A router's gantry has a beam on two columns. This is the beam's lower member, 810 long between two steel end plates that are welded to it. It may be up to 160 deep and 60 high.

Datum: mid-length, front face, underside.

- Columns: at ±345.6 along, 60 behind the front. Each top has two M8 threads 60 apart, front to back, with a 5 mm pin midway.
- Gussets below: M6 at ±217 and ±264 along, 30 and 90 behind the front.
- Front: a guide rail's seat is welded on at 25.4 up, with thirteen M4 screws, one every 60.
- Rear: a sheet cover on four M5, pitch 210, 16 up.
- Top: a drag chain on two M3 at 13 and 25 along, 103 behind the front.
- Cables, a bundle 18 across, rise from the column at −380 along, 60 behind the front.

The rail pushes front to back with up to 600 N at mid-span; 300 N hangs on it. Sixty a year.

Gussets, cover and chain all screw into this member, so its wall has to serve as a nut. A rectangular S235 tube, 152.4 x 50.8 x 4.76, gives an M6 nearly five turns of thread, and the gussets need no nuts inside a closed section.

Stiffness follows easily. With 152.4 of depth against the push, 600 N between the columns bends it by less than 0.01 mm.

The column bolts clamp only the floor, through 9 mm holes. Above each, a 15 hole in the top wall lets the screw's 13 head and the key through; clamping both walls would squeeze the tube. The pins go in the same way. A 30 hole through both walls takes the cables, with room for a grommet.

On the front, thirteen 5 mm holes give the tap room behind the rail's seat. The tube is sawn to length, and its holes are drilled and tapped in a jig.

CAD program (build123d, mm):

```python
"""Lower tube. Along x; its y runs from the beam's rear to its front.

The origin is the middle of the tube: its front face lies at y = 76.2, its underside at z = -25.4.
Shoes are the tapped blocks in the column tops.
"""

from build123d import *

PLATE = 4.76
CLEAR = {3: 3.4, 4: 4.5, 5: 5.5, 6: 6.6, 8: 9, 16: 17.5}
PIN_D = 5
RAIL_PITCH = 60
RAIL_TUBE = 63.5
GANTRY_X = 64  # middle of the tie that joins the columns' feet
COLUMN_X = 105
COLUMN_Y = 325
BEAM_Z = 985
SHOE_W = 31.75
SHOE_Y = PLATE + SHOE_W / 2
SHOE_BOLTS = 60
GUSSET_HOLE = 29
HIGH_GUSSET = dict(leg=128, notch=46, holes=(61, 108))
HIGH_GUSSET_X = 59
BEAM_L, BEAM_FRONT, BEAM_TOP = 810, 45, 1265
LOWER_TUBE = (152.4, 50.8, PLATE)  # its floor takes the bolts of shoes and gussets
X_RAIL_L = 790
X_RAILS = (BEAM_Z + LOWER_TUBE[1] / 2, BEAM_TOP - RAIL_TUBE / 2)
RISER_Y, RISER_D = 380, 30  # cable way from the column into the beam
BEAM_SCREW_PITCH = 210
BEAM_SCREW_Z = 1001
X_CHAIN_X, X_CHAIN_START = 148, 9
ANCHOR_HOLES = (4, 16)
X, Y, Z = Vector(1, 0, 0), Vector(0, 1, 0), Vector(0, 0, 1)
HIGH = (Align.CENTER, Align.CENTER, Align.MAX)
SIDES = (-1, 1)


def at(point, z=Z, x=None):
    """A place whose z axis points along z."""
    z = Vector(z)
    return Plane(origin=Vector(*point), x_dir=x or (Y if abs(z.X) > 0.9 else X), z_dir=z).location


def facing(out, points):
    return [at(p, out) for p in points]


def row(pitch, count):
    return [pitch * (k - (count - 1) / 2) for k in range(count)]


def four(across, along, x=0, y=0):
    return [(x + a, y + b) for a in row(across, 2) for b in row(along, 2)]


def on(z, points):
    return [(x, y, z) for x, y in points]


def rail_holes(length):
    return row(RAIL_PITCH, int((length - 14) // RAIL_PITCH) + 1)


TIE_SHOE_PINS = [(COLUMN_X - GANTRY_X, s * (COLUMN_Y + SHOE_Y)) for s in SIDES]
GUSSET_BOLTS = [(COLUMN_X + x, s * (COLUMN_Y - along)) for s in SIDES for along in HIGH_GUSSET["holes"] for x in row(2 * (HIGH_GUSSET_X - GUSSET_HOLE), 2)]


def drill(out, points, d, depth):
    """Holes into a face that looks along out."""
    with Locations(*facing(out, points)):
        Cylinder(d / 2, depth, align=HIGH, mode=Mode.SUBTRACT)


def tube(w, h, wall, length):
    """Hollow section along x."""
    with BuildPart() as stock:
        with BuildSketch(Plane.YZ):
            RectangleRounded(w, h, 2 * wall)
            RectangleRounded(w - 2 * wall, h - 2 * wall, wall, mode=Mode.SUBTRACT)
        extrude(amount=length / 2, both=True)
    return stock.part


w, h, wall = LOWER_TUBE
middle = BEAM_FRONT + w / 2
with BuildPart() as beam:
    add(tube(w, h, wall, BEAM_L))
    shoes = four(2 * (COLUMN_Y + SHOE_Y), SHOE_BOLTS, 0, middle - COLUMN_X)
    drill(-Z, on(-h / 2, shoes), CLEAR[8], wall)
    dowels = [(y, middle - COLUMN_X) for _, y in TIE_SHOE_PINS]
    drill(-Z, on(-h / 2, dowels), PIN_D, wall)
    drill(Z, on(h / 2, shoes + dowels), 15, wall)  # the shoes' bolts and pins and their driver pass here
    drill(Z, [(-RISER_Y, middle - COLUMN_X, h / 2)], RISER_D, h)
    drill(-Z, [(y, middle - x, -h / 2) for x, y in GUSSET_BOLTS], 6, wall)  # M6 for the gussets
    drill(Z, [(X_CHAIN_START + y, middle - X_CHAIN_X, h / 2) for y in ANCHOR_HOLES], 3, wall)  # M3
    drill(-Y, [(y, -w / 2, BEAM_SCREW_Z - X_RAILS[0]) for y in row(BEAM_SCREW_PITCH, 4)], 5, wall)  # M5 for the cover
    drill(Y, [(y, w / 2, 0) for y in rail_holes(X_RAIL_L)], 5, wall)  # room for the tap under each rail screw

result = beam.part
```
